- Job: joins piston and fork head in the hydraulic cylinders that move an underwater arm.
- Along the cylinder, measured from its anchor pin: barrel floor at 22.8 mm, gland from 111.6 to 137.6. The fork's pin travels from 204.9 to 275.5.
- Piston: 18 mm long. On the rod's side it has a socket 10.04 in diameter and 5 deep, then an M8 thread 13 long.
- Fork head: M10 thread 20 deep; its face lies 60 from its pin. A lock nut 5 thick sits against it.
- Gland: bore 10.06, with a rod seal and a wiper for a 10 mm rod. The wiper ends flush with the gland's outer face.
- Both ends of the stroke are metal stops.
- Load: 5.0 kN push and 3.8 kN pull when the 160 bar relief opens.
- No oil may pass the piston along its thread.
- Sea water outside, oil inside. 36 a year.

The stops set the length. With the cylinder shut, 204.9 − 60 − 18 − 22.8 leaves 104 mm between piston and fork.

The rod is 316 for the sea water, turned from bar and ground to 10 mm where it runs in the gland. Buckling is no worry: even a 10 mm rod over the full 276 mm between pins carries 12 kN, against 5.0.

The piston's end steps down to M8. The gland can then slide on over the smaller thread, which clears its seal. The 10 mm spigot behind the thread doesn't: the seal is 9.2 mm across inside, and the spigot's 0.2 mm chamfer starts at 9.6, so its bare edge would nick the seal. The gland therefore goes on over a greased cone, a fitting tool that screws onto the M8 and widens from 9 mm to 10 where it meets the spigot. From there the seal crosses the O-ring groove while that is still empty, so the groove's edges are rounded by 0.1 mm. The weakest section is the thread relief, 6.2 mm across: 3.8 kN over 30 mm² is 125 MPa. A 5 mm spigot fills the piston's socket and carries an O-ring in a groove, which shuts the thread off from the rod side.

At the other end the M10 thread enters the fork by 14 mm. It starts 97 mm from the piston, and so stops 0.3 mm outside the wiper when the cylinder is shut.

CAD program (CadQuery, mm):

```python
"""Piston rod. z = 0 is the piston's face on the rod's side, and z runs toward the fork, whose face lies at ROD_L."""

import cadquery as cq

ROD_D = 10
ROD_L = 104
ROD_SPIGOT = 5
ROD_SEAL = 2.8
ROD_TAIL = 16.5


def ring_groove(inner, outer, z, width):
    """A turned groove between two radii, centred on z."""
    return cq.Workplane("XY", origin=(0, 0, z - width / 2)).circle(outer).circle(inner).extrude(width)


def seal_groove(bore_r, z, cord):
    """The groove of an O-ring that seals outward against a bore, squeezed by 20%."""
    return ring_groove(bore_r - 0.8 * cord, bore_r + 0.5, z, 1.3 * cord)


length = ROD_L

tail = (
    cq.Workplane("XY", origin=(0, 0, -ROD_TAIL))
    .circle(4)
    .extrude(ROD_TAIL - ROD_SPIGOT)
    .faces("<Z")
    .edges()
    .chamfer(0.8)
)

rod = (
    cq.Workplane("XY", origin=(0, 0, -ROD_SPIGOT))
    .circle(ROD_D / 2)
    .extrude(ROD_SPIGOT + length + 14)
    .faces("<Z")
    .edges()
    .chamfer(0.2)
    .faces(">Z")
    .edges()
    .chamfer(1)
    .union(tail)
    .cut(ring_groove(3.1, 4.5, -ROD_SPIGOT - 1.25, 2.5))
    .cut(seal_groove(ROD_D / 2, -ROD_SEAL, 1.5))
)

# The gland's seal comes off a cone on the M8 and slides over the edges of this groove
rod = (
    rod.edges("%CIRCLE")
    .filter(lambda e: e.radius() > ROD_D / 2 - 0.1 and abs(e.Center().z + ROD_SEAL) < 1.5)
    .fillet(0.1)
)

result = rod
```
